Please design the outward half of the right thigh for a 320 mm toy robot. It closes the leg, shows on the outside and helps to hold the rigid knee.

Take x outward from the leg's seam, y backward from the hip axle's line and z up from the floor. The inner half meets it at x 0. That half has two bosses for 2.6 mm screws, at (y −10, z 133) and (11, 131). They end 10 mm inside it, at x −10, and the screws are driven from our side.

Below, the shin's knee takes a tongue: y −7 to 11, from z 88.5 upward, 13 mm deep from the seam. An 8.4 mm screw tube crosses the tongue's end at (2, 97.5). At the seam, the knee's top falls from z 121.2 at y −19 to 114.3 at y −2, and rises again to 116.5 at y 19; our lower edge must clear it. The waist's underside passes over at z 171.5.

The leg carries 58 N when the head is pressed, shared with the inner half. Children will drop it. Yearly need: 60,000.

Appearance and a firm knee decide this half. A drafted ABS moulding with 1.8 mm walls gives both, and opens straight along x with no side cores.

The screws must reach bosses 10 mm beyond the seam. Two tubes therefore run from the outer surface across the seam, and each ends in a socket that fits over its boss. The sockets also line up the halves. The screw heads sit deep in the tubes, out of a child's reach.

The tongue is half of the block that the shin clamps, so its walls are 2.6 mm. Two ribs carry its side walls on up into the thigh, so that bending at the knee doesn't end at a sharp step. Its end has a 9.8 mm hole for the knee's screw tube.

A shallow groove along the seam hides any mismatch of the halves, and a raised plate marks the front.

The part in FreeCAD (millimetres):

```python
"""Right outer thigh. It is the left one mirrored, so outward from the seam is -x here; y and z are as in the brief."""

import FreeCAD as App
import Part
from FreeCAD import Vector
import math


def flipped(corners):
    return [(-u, *rest) for u, *rest in reversed(corners)]


def both(corners):
    """A whole outline from its right half."""
    return [*corners, *(c for c in flipped(corners) if c[0])]


def shifted(corners, du, dv):
    return [(u + du, v + dv, *rest) for u, v, *rest in corners]


def rectangle(u0, u1, v0, v1):
    return [(u0, v0), (u1, v0), (u1, v1), (u0, v1)]


WALL = 1.8
RIB = 1.2
DRAFT = 1.2
PIN_DRAFT = 0.8
CLEAR_D = 2.9
BOSS_D = 5.6
WELL_D, WELL_BORE, WELL_FLOOR, WELL_SOCKET = 8.2, 5.5, 1.6, 1.2
KNEE = (2, 97.5)
GROOVE_DEEP = 0.7
THIGH_ROWS = [(112, -24, 24, 29.8, 0.72), (126, -23.2, 23.3, 28.7, 0.72), (140, -22, 22, 26.7, 0.72), (152, -20.6, 20.6, 23.5, 0.72), (161, -17.4, 17.4, 19, 0.74), (166.5, -12.7, 12.7, 15, 0.78), (170.6, -6.4, 6.4, 11, 0.8)]
THIGH_HEM = [(-40, 100), (-40, 130), (-2, 114.5), (40, 119), (40, 100)]
THIGH_PLATE = both([(0, 119), (12.6, 119.3), (9.6, 135), (0, 135.4)])
THIGH_GROOVE_W = 1.6
THIGH_TONGUE, THIGH_TONGUE_W, THIGH_TONGUE_WALL = [(-7, 88.5, 3), (11, 88.5, 3), (11, 124), (-7, 124)], 13, 2.6
THIGH_SCREWS, THIGH_SEAT = [(-10, 133), (11, 131)], -10
THIGH_RIBS = [(-5.8, 127.4), (9.8, 128)]  # y, and the top; they carry the tongue's walls on


def neighbours(corners):
    """Each corner with its radius and the directions of the edges that come and go."""
    spots = [Vector(c[0], c[1], 0) for c in corners]
    for i, corner in enumerate(corners):
        come, go = spots[i] - spots[i - 1], spots[(i + 1) % len(spots)] - spots[i]
        yield spots[i], corner[2] if len(corner) > 2 else 0, come.normalize(), go.normalize()


def inset(corners, by):
    """The outline moved inward."""
    hand = math.copysign(1, sum(a[0] * b[1] - a[1] * b[0] for a, b in zip(corners, [*corners[1:], corners[0]])))
    moved = []
    for spot, radius, come, go in neighbours(corners):
        corner = spot + Vector(-come.y - go.y, come.x + go.x, 0) * (hand * by / (1 + come.dot(go)))
        convex = math.copysign(1, come.cross(go).z * hand)
        moved.append((corner.x, corner.y, radius and max(radius - convex * by, 0.3)))
    return moved


def sketch(corners, at):
    """An outline of (y, z, radius) as a wire across X."""
    runs = []
    for spot, radius, come, go in neighbours(corners):
        run = [spot]
        if radius:
            half = math.acos(max(-1, min(1, come.dot(go)))) / 2
            reach = radius * math.tan(half)
            middle = spot + (go - come).normalize() * (radius / math.cos(half) - radius)
            run = [spot - come * reach, middle, spot + go * reach]
        runs.append([Vector(at, p.x, p.y) for p in run])
    edges = []
    for run, following in zip(runs, [*runs[1:], runs[0]]):
        if len(run) == 3:
            edges.append(Part.Arc(*run).toShape())
        edges.append(Part.LineSegment(run[-1], following[0]).toShape())
    return Part.Wire(edges)


def taper(length, draft=PIN_DRAFT):
    return abs(length) * math.tan(math.radians(draft))


def prism(corners, start, end, draft=DRAFT):
    """An outline extruded along X from start to end, narrowing by the draft."""
    return Part.makeLoft([sketch(corners, start), sketch(inset(corners, taper(end - start, draft)), end)], True, True)


def turned(centre, profile):
    """A revolve about a line along X: corners of (radius, x). The seam lies aslant, off every parting."""
    y, z = centre
    c, s = math.cos(math.radians(37)), math.sin(math.radians(37))
    spots = [Vector(at, y + r * c, z + r * s) for r, at in profile]
    solid = Part.Face(Part.makePolygon([*spots, spots[0]])).revolve(Vector(0, y, z), Vector(1, 0, 0), 360)
    if solid.Volume < 0:
        solid.reverse()
    return solid


def post(centre, d, start, end, draft=PIN_DRAFT):
    """A round post or core pin, d across at its start."""
    return turned(centre, [(0, start), (d / 2, start), (d / 2 - taper(end - start, draft), end), (0, end)])


def well(centre, seat, root):
    """The tube of a screw well, whose socket takes the boss at seat."""
    return post(centre, WELL_D, seat - WELL_SOCKET, root, -DRAFT)


def well_hole(centre, seat, mouth):
    floor, bore = seat + WELL_FLOOR, WELL_BORE / 2
    low = seat - WELL_SOCKET - 0.1
    mouth_of_socket = [(0, low), (BOSS_D / 2 + 0.3, low), (BOSS_D / 2 + 0.1, seat)]
    return turned(centre, [*mouth_of_socket, (CLEAR_D / 2, seat), (CLEAR_D / 2, floor), (bore, floor), (bore + taper(mouth - floor, DRAFT), mouth), (0, mouth)])


def rib(corners, tip, root):
    """A rib with that outline at its tip, growing toward its root."""
    return prism(corners, tip, root, -PIN_DRAFT)


def bezier(points):
    curve = Part.BezierCurve()
    curve.setPoles(points)
    return curve.toShape()


def hull(rows, wall=0.0):
    """A smooth half body on +X. With wall: the room inside it (or, negative, a skin over it), which runs 1 past the parting."""
    last, sections = len(rows) - 1, []
    for i, (z, u0, u1, high, full) in enumerate(rows):
        before, after = rows[max(i - 1, 0)], rows[min(i + 1, last)]
        inward = [wall * min(math.hypot(1, (after[k] - before[k]) / (after[0] - before[0])), 2) for k in (1, 2, 3)]
        u0, u1, high, low = u0 + inward[0], u1 - inward[1], high - inward[2], -1.0 * (wall > 0)
        end, middle, tilt = (i == 0) - (i == last), (u0 + u1) / 2, (rows[0][0] + rows[last][0] - 2 * z) / (rows[last][0] - rows[0][0])
        knee = low + full * (high - low)
        lean = taper(knee - low, 1.7)
        flanks = [[(u, low), (u + s * lean, knee), (middle + (u - middle) * full, high), (middle, high)] for u, s in ((u0, 1), (u1, -1))]
        curves = [[Vector(h, u, z + end * wall + tilt * h * taper(1, DRAFT)) for u, h in flank] for flank in flanks]
        sections.append(Part.Wire([bezier(curves[0]), bezier(curves[1][::-1]), Part.LineSegment(curves[1][0], curves[0][0]).toShape()]))
    return Part.makeLoft(sections, True, False, False, 8)


def draped(body, corners):
    """Points along each edge of an outline of (x, z), laid on the front of a body that is the same left and right."""
    def laid(x, z):
        ray = Part.makeLine(Vector(abs(x) + 0.01, -200, z), Vector(abs(x) + 0.01, 200, z))
        return Vector(x, min(v.Y for v in ray.common(body).Vertexes), z)
    return [[laid(a[0] + (b[0] - a[0]) * k / 3, a[1] + (b[1] - a[1]) * k / 3) for k in range(4)] for a, b in zip(corners, [*corners[1:], corners[0]])]


def spline(points):
    curve = Part.BSplineCurve()
    curve.interpolate(Points=points, Parameters=[0.0, 1.0, 2.0, 3.0])
    return curve.toShape()


def bevelled(body, skin, corners, bevel):
    """A tool along Y whose wall slopes from an outline on the body to a smaller one on a second skin."""
    foot, top = draped(body, corners), draped(skin, inset(corners, bevel))
    rings = [[[p + (q - p) * t for p, q in zip(a, b)] for a, b in zip(foot, top)] for t in (-0.3, 1.3)]
    depths = [p.y for ring in rings for edge in ring for p in edge]
    ends = [max(depths) + 2, min(depths) - 3]
    caps = [[[Vector(p.x, y, p.z) for p in edge] for edge in ring] for ring, y in zip(rings, ends)]
    return Part.makeLoft([Part.Wire([spline(edge) for edge in ring]) for ring in (caps[0], *rings, caps[1])], True, True)


def thigh_bodies(wall):
    """The half on +X: the thigh above its hem, and the tongue that goes into the knee."""
    hem = prism(shifted(THIGH_HEM, 0, wall * 1.1), -2, 40, -PIN_DRAFT)
    tongue_wall = THIGH_TONGUE_WALL if wall else 0
    tongue = prism(inset(THIGH_TONGUE, tongue_wall), -1 if wall else 0, THIGH_TONGUE_W - tongue_wall, PIN_DRAFT)
    return hull(THIGH_ROWS, wall).cut(hem).fuse(tongue)


def thigh_skin():
    over = hull(THIGH_ROWS, -1)
    plate = bevelled(hull(THIGH_ROWS), over, THIGH_PLATE, 1.1).common(over)
    plate = plate.cut(prism(shifted(THIGH_HEM, 0, 0.3), -2, 40, -PIN_DRAFT))
    cuts = []
    for by, x in ((GROOVE_DEEP + 0.3, -0.3), (-0.2, THIGH_GROOVE_W + 0.1)):
        across = Part.Face(sketch(rectangle(-400, 400, -400, 400), x))
        cuts.append(hull(THIGH_ROWS, by).common(across).Faces[0].OuterWire)
    groove = Part.makeBox(THIGH_GROOVE_W + 0.2, 60, 55, Vector(-0.2, -30, 120)).cut(Part.makeLoft(cuts, True, True))
    return thigh_bodies(0).fuse(plate).removeSplitter().cut(groove)


def make_thigh_outer_left():
    ribs = [rib(rectangle(y - RIB / 2, y + RIB / 2, THIGH_ROWS[0][0], top), 0.3, 35) for y, top in THIGH_RIBS]
    wells = [well(at, THIGH_SEAT, 35) for at in THIGH_SCREWS]
    holes = [well_hole(at, THIGH_SEAT, 35) for at in THIGH_SCREWS]
    # the wells stand out over the parting: stock for them, and the room around them
    stock = [post(at, WELL_D + 1.8, THIGH_SEAT - 2, 2, 0) for at in THIGH_SCREWS]
    around = [post(at, WELL_D + 3.8, THIGH_SEAT - 3, 1, 0) for at in THIGH_SCREWS]
    room = thigh_bodies(WALL).fuse(around).cut(ribs + wells)
    half = thigh_skin().fuse(stock).cut(room)
    half = half.cut([post(KNEE, WELL_D + 1.6, THIGH_TONGUE_W - 3, THIGH_TONGUE_W + 1, 0), *holes])
    return half.removeSplitter()


result = make_thigh_outer_left().mirror(Vector(0, 0, 0), Vector(1, 0, 0))
Part.show(result)
```
